What we need here is the platform that a camera screws onto. It joins the tops of two upright yoke arms on a tilting head.

With the middle of the platform as datum, the arms stand at ±27.5 mm, each 9.6 mm thick and 25.4 mm wide. Each has two M3 threads, 8 mm deep, at ±7 mm across its width. We use M3 x 10 socket screws, with heads 5.5 mm across and 3 mm high, and the camera's foot may cover them. The arms must still be able to shift a little toward each other as they are fitted.

The camera weighs 40 N and puts up to 2.8 N m of tilting torque on the arms. It is held in the middle by a 1/4-20 x 12.7 mm hexagon bolt from below, which should reach about 6 mm into it. Below the arms' tops, 5 mm is free for the bolt's head. Indoor use, 600 a year.

The bolt decides the thickness. From a 12.7 mm bolt, a 6.35 mm plate leaves 6.35 mm standing for the camera's thread. Strength would allow far less: 40 N in the middle of a 55 mm span gives 550 N mm, and the section beside the bolt hole sees only 550 / 126 = 4.4 MPa. The tilting torque adds up to about 10 MPa of twist.

The plate is 25.4 mm wide and 64.6 mm long, flush with the arms all round. It is milled from 6061-T6 flat bar in two holdings and anodised black.

The M3 heads sit in counterbores 6.2 mm across and 3.2 mm deep, 0.2 mm below the surface, so a camera's foot lies flat over them. That leaves 6.85 mm of each screw in the arm's 8 mm thread. The screw holes are 3.6 mm, which gives 0.3 mm each way for the arms to settle before the screws are tightened. The bolt hole is 6.6 mm.

The part in FreeCAD (millimetres):

```python
"""Payload plate."""

import FreeCAD as App
import Part
from FreeCAD import Vector

BREAK = 0.3  # broken edges and lead-ins
CLEAR = {2: 2.2, 2.5: 2.9, 3: 3.4, 4: 4.5, 5: 5.5, 6.35: 6.6}  # clearance drills
UNC = 6.35  # 1/4-20 UNC, the camera and tripod thread
FLANGE = 0.8
SHIM = 0.4
SEAL_WASHER = 0.1
SEAL_GAP = FLANGE + SHIM
GAP = SEAL_GAP + SEAL_WASHER  # between faces that turn on each other
TILT_WIDTH = 42.8
TILT_SIDE = TILT_WIDTH / 2
ARM_WIDTH = 25.4
ARM = 9.6
ARM_Y = TILT_SIDE + GAP + ARM / 2
YOKE_SIDE = ARM_Y + ARM / 2
ARM_SCREW_X = 7
PLATE, PLATE_HOLE_D, PLATE_HEAD_D, PLATE_HEAD_DEPTH = 6.35, 3.6, 6.2, 3.2  # loose holes let the arms close on the bearings
PLATE_CORNER_R = 0.6
PLATE_SCREWS = [(a * ARM_SCREW_X, b * ARM_Y) for a in (-1, 1) for b in (-1, 1)]


def rims(part):
    """The outer edges of a piece's top and bottom faces."""
    faces = sorted(part.Faces, key=lambda face: face.CenterOfMass.z)
    return [edge for face in (faces[0], faces[-1]) for edge in face.OuterWire.Edges]


plate = Part.makeBox(ARM_WIDTH, 2 * YOKE_SIDE, PLATE, Vector(-ARM_WIDTH / 2, -YOKE_SIDE, 0))
corners = [e for e in plate.Edges if abs(e.CenterOfMass.z - PLATE / 2) < 0.01]
plate = plate.makeFillet(PLATE_CORNER_R, corners)
plate = plate.makeChamfer(BREAK, rims(plate))

holes = [Part.makeCylinder(CLEAR[UNC] / 2, PLATE + 2, Vector(0, 0, -1))]  # for a 1/4-20 UNC camera bolt
for x, y in PLATE_SCREWS:
    holes.append(Part.makeCylinder(PLATE_HOLE_D / 2, PLATE + 2, Vector(x, y, -1)))
    holes.append(Part.makeCylinder(PLATE_HEAD_D / 2, PLATE_HEAD_DEPTH + 1, Vector(x, y, PLATE - PLATE_HEAD_DEPTH)))
for hole in holes:
    plate = plate.cut(hole)

result = plate.removeSplitter()
Part.show(result)
```
